This is the rear half of a welding robot's forearm. It turns about x, measured from the reducer's face; y left, z up.

- Reducer: pilot 110 by 4, eight M6 on 150, from 22.5°.
- Beam at x 428: spigot 112 by 4, four M8 at radius 74, at 60, 120, 240 and 300° from y. Dowel of 5 at radius 62.5, 60°.
- Inside, a torch cable and a sleeve of leads need 107 clear at mid-length.
- Two sleeve clips with M4 screws at x 330 and 366, z −8, on seats at y −47, reached from the right.
- Cover there, at y −64: x 122 to 406, 62 high, six M4 at x 132, 264, 396, z ±24.
- Gauge hole of 4 on top, at x 7.
- For the user's fittings: four M4 at x 24 and 42, z ±11, on a pad at y −78.

It takes 1,000 N m of bending and 78 N m of twist, and every gram counts. 400 a year.

A round tube suits a part that turns under its load, and cast A356 keeps it light. It is 124 outside with a 6 mm wall, which leaves 112 inside. The opening for the clips is a slot 30 wide. With the slot turned to the top the section, with the frame round the slot, has about 3.5 × 10⁶ mm⁴, so 1,000 N m × 67 mm gives 19 MPa.

At 400 a year it is sand cast, lying, with the parting through its axis, then milled in three set-ups. The root flange is 166 by 14. Four lugs, 16 thick, take the beam's screws outside the tube, so the bore stays clear for the cables. Each lug runs along z to the tube, the way the pattern is drawn, with 1° of draft. If it pointed at the axis, its outer flank would overhang by 6 mm toward the level parting, and the pattern couldn't be drawn from the sand. This costs about 1.5 g a lug.

Inside the slot two bridges carry the clips. They are 10 wide and only 5 thick, thinner than the wall that feeds them with metal, with a boss that gives the M4 screw 7 of thread. A flat frame round the slot takes the cover. A pad with four M4 holes sits near the root.

The part in CadQuery (millimetres):

```python
"""Neck. The reducer's face is at x = 200 here: add 200 to each x in the brief."""

import math
import cadquery as cq

STOCK = 3  # on the machined faces of castings
ZERO_PIN = 4  # each axis has a reamed hole on both its links, which a two-pin gauge enters only at zero
LEAD_IN = 0.5
CAST_BREAK = 1
BREAK_TIP = 0.5
TAP_DRILL = {4: 3.3}
CLEARANCE = {6: 6.6, 8: 9}
DRILL_POINT = 140


def polar(r, angle):
    return (r * math.cos(math.radians(angle)), r * math.sin(math.radians(angle)))


def grid(us, vs):
    return [(u, v) for u in us for v in vs]


J4_OUTPUT_X = 200
PILOT_D, PILOT_H = 110, 4
NECK_R, NECK_WALL, NECK_END, NECK_FLANGE = 62, 6, 628, (83, 14)
DUCT_Y, DUCT_X, DUCT_Z, DUCT_R = -64, (322, 606), (-31, 31), 6
LUGS = [polar(74, a) for a in (60, 120, 240, 300)]
LUG_T = 16
BEAM_PILOT = 112
BEAM_DOWEL_AT, BEAM_DOWEL = polar(62.5, 60), (5, 12)
NECK_PAD_Y, NECK_PAD_HOLES = -78, grid((224, 242), (-11, 11))
BRIDGE_Y, BRIDGE_W, BRIDGE_T, BRIDGES = (-47, -40), 10, 5, grid((530, 566), (-8,))  # thinner than the wall that feeds them, but for a boss at the screw
DUCT_SCREWS = grid((332, 464, 596), (-24, 24))


def block(x, y, z):
    """A box that spans the given ranges."""
    return cq.Workplane("XY", origin=(x[0], y[0], z[0])).box(x[1] - x[0], y[1] - y[0], z[1] - z[0], centered=False)


def turned(profile):
    """A profile of (radius, level) or (radius, level, corner) revolved about the X axis."""
    points = [cq.Vector(corner[1], corner[0], 0) for corner in profile]
    outline = cq.Workplane("XY").moveTo(points[0].x, points[0].y)
    for k in range(1, len(profile)):
        at, r = points[k], profile[k][2] if len(profile[k]) > 2 else 0
        if not r:
            outline = outline.lineTo(at.x, at.y)
            continue
        back = (points[k - 1] - at).normalized()
        ahead = (points[(k + 1) % len(points)] - at).normalized()
        half = back.getAngle(ahead) / 2
        start = at + back * (r / math.tan(half))
        middle = at + (back + ahead).normalized() * (r / math.sin(half) - r)
        end = at + ahead * (r / math.tan(half))
        outline = outline.lineTo(start.x, start.y).threePointArc((middle.x, middle.y), (end.x, end.y))
    return outline.close().revolve(360, (0, 0, 0), (1, 0, 0))


def drilled(plane, origin, points, d, depth):
    """Blind holes with a drill point, sunk from a plane that looks out of the metal."""
    point = d / 2 / math.tan(math.radians(DRILL_POINT / 2))
    tool = (
        cq.Workplane("XZ")
        .polyline([(0, 0), (d / 2, 0), (d / 2, -depth), (0, -depth - point)])
        .close()
        .revolve(360, (0, 0, 0), (0, 1, 0))
        .val()
    )
    return cq.Workplane(plane, origin=origin).pushPoints(points).eachpoint(lambda loc: tool.moved(loc), True)


def tapped(body, level, points, size=4, thread=8, depth=10):
    """Blind tapped holes in a face that looks toward -Y."""
    threads = cq.Workplane("XZ", origin=(0, level, 0)).pushPoints(points).circle(size / 2).extrude(-thread)
    return body.cut(drilled("XZ", (0, level, 0), points, TAP_DRILL[size], depth)).cut(threads)


def lug(y, z, r=10.5, root_r=11):
    """It runs along z to the tube and widens toward the parting at z = 0, so that the pattern can be drawn."""
    root, s = 0.6 * z, math.copysign(1, z)
    rise = (root_r - r) / abs(z - root)
    across, up = math.sqrt(1 - rise**2), s * rise
    return (
        cq.Workplane("YZ", origin=(NECK_END - LUG_T, 0, 0))
        .moveTo(y + r * across, z + r * up)
        .threePointArc((y, z + s * r), (y - r * across, z + r * up))
        .lineTo(y - root_r * across, root + root_r * up)
        .threePointArc((y, root - s * root_r), (y + root_r * across, root + root_r * up))
        .close()
        .extrude(LUG_T)
    )


def neck_skin():
    flange = J4_OUTPUT_X + NECK_FLANGE[1]
    skin = turned([
        (0, J4_OUTPUT_X), (NECK_FLANGE[0], J4_OUTPUT_X), (NECK_FLANGE[0], flange, 2), (NECK_R + 6, flange, 2),
        (NECK_R + 5, 245, 60), (NECK_R, 300, 200), (NECK_R, 590, 40), (NECK_R + 3, 610, 20),
        (NECK_R + 3, NECK_END), (0, NECK_END),
    ])
    # the chamfer runs on through the stock, and is CAST_BREAK wide once the cover face is cut
    duct = (
        block((DUCT_X[0] - 1, DUCT_X[1] + 1), (DUCT_Y - STOCK, -45), (DUCT_Z[0] - 1, DUCT_Z[1] + 1))
        .edges("|Y").fillet(DUCT_R + 1)
        .edges("<Y").chamfer(STOCK + CAST_BREAK)
    )
    pad = (
        block((J4_OUTPUT_X + 4, 252), (NECK_PAD_Y, -58), (-20, 20))
        .edges("|Y").fillet(4)
        .edges("<Y").fillet(2)
    )
    skin = skin.union(duct).union(pad)
    for p in LUGS:
        skin = skin.union(lug(*p))
    return skin


def neck_cores():
    r = NECK_R - NECK_WALL
    cores = turned([
        (0, 170), (52, 170), (52, 216, 6), (r + 4, 226, 10), (r, 300, 100),
        (r, 596, 10), (51, 610, 10), (51, 660), (0, 660),
    ])
    cores = cores.union(
        block((DUCT_X[0] + 6, DUCT_X[1] - 6), (DUCT_Y + 4, -30), (-26, 26))
        .edges("|X").fillet(4)
        .edges("<X or >X").fillet(3)
    )
    for x, z in DUCT_SCREWS:
        cores = cores.cut(block((x - 6, x + 6), (-70, -47), sorted((0.75 * z, 1.6 * z))).edges("|Y").fillet(5))
    cores = cores.union(block((342, 586), (DUCT_Y - 25, -40), (-15, 15)).edges("|Y").fillet(10))
    for x, z in BRIDGES:
        bridge = block((x - BRIDGE_W / 2, x + BRIDGE_W / 2), (BRIDGE_Y[0], BRIDGE_Y[0] + BRIDGE_T), (-50, 50)).edges("|Z").fillet(1)
        boss = (
            cq.Workplane("XZ", origin=(x, BRIDGE_Y[0] + 2, z))
            .circle((BRIDGE_W - 1) / 2)
            .extrude(-(BRIDGE_Y[1] - BRIDGE_Y[0] - 2))
            .edges(">Y").fillet(1)
        )
        cores = cores.cut(bridge).cut(boss)
    return cores


neck = neck_skin().cut(neck_cores())

# reducer pilot
r, floor = PILOT_D / 2, J4_OUTPUT_X + PILOT_H + 1
neck = neck.cut(turned([(0, J4_OUTPUT_X), (r + LEAD_IN, J4_OUTPUT_X), (r, J4_OUTPUT_X + LEAD_IN), (r, floor), (0, floor)]))

# reducer screws
neck = neck.cut(
    cq.Workplane("YZ", origin=(J4_OUTPUT_X, 0, 0))
    .polarArray(150 / 2, 22.5, 360, 8)
    .circle(CLEARANCE[6] / 2)
    .extrude(NECK_FLANGE[1])
)

# beam pilot
r, floor = BEAM_PILOT / 2, NECK_END - 5
neck = neck.cut(turned([(0, floor), (r, floor), (r, NECK_END - LEAD_IN), (r + LEAD_IN, NECK_END), (0, NECK_END)]))

# beam screws
neck = neck.cut(
    cq.Workplane("YZ", origin=(NECK_END, 0, 0)).pushPoints(LUGS).circle(CLEARANCE[8] / 2).extrude(-LUG_T)
)

# dowel
neck = neck.cut(drilled("YZ", (NECK_END, 0, 0), [BEAM_DOWEL_AT], BEAM_DOWEL[0], BEAM_DOWEL[1] / 2 + 2))

# cover face
neck = neck.cut(block((312, 610), (DUCT_Y - STOCK - 1, DUCT_Y), (-40, 40)))

# the chamfer's cutter also runs into the tube at the duct's front end
tip_x, tip_y, high = DUCT_X[1] + 1 + BREAK_TIP, DUCT_Y + CAST_BREAK + BREAK_TIP, CAST_BREAK + 4 * BREAK_TIP
neck = neck.cut(
    cq.Workplane("XY")
    .polyline([(tip_x, tip_y), (tip_x - high, tip_y - high), (tip_x + high, tip_y - high)])
    .close()
    .extrude(20, both=True)
)

# cover screws
neck = tapped(neck, DUCT_Y, DUCT_SCREWS)

# clip screws
neck = neck.cut(
    cq.Workplane("XZ", origin=(0, BRIDGE_Y[0], 0)).pushPoints(BRIDGES).circle(4 / 2).extrude(-(BRIDGE_Y[1] - BRIDGE_Y[0]))
)

# pad
neck = tapped(neck, NECK_PAD_Y, NECK_PAD_HOLES)

# J4 zero
neck = neck.cut(drilled("XY", (0, 0, NECK_FLANGE[0]), [(J4_OUTPUT_X + NECK_FLANGE[1] / 2, 0)], ZERO_PIN, 6))

result = neck
```
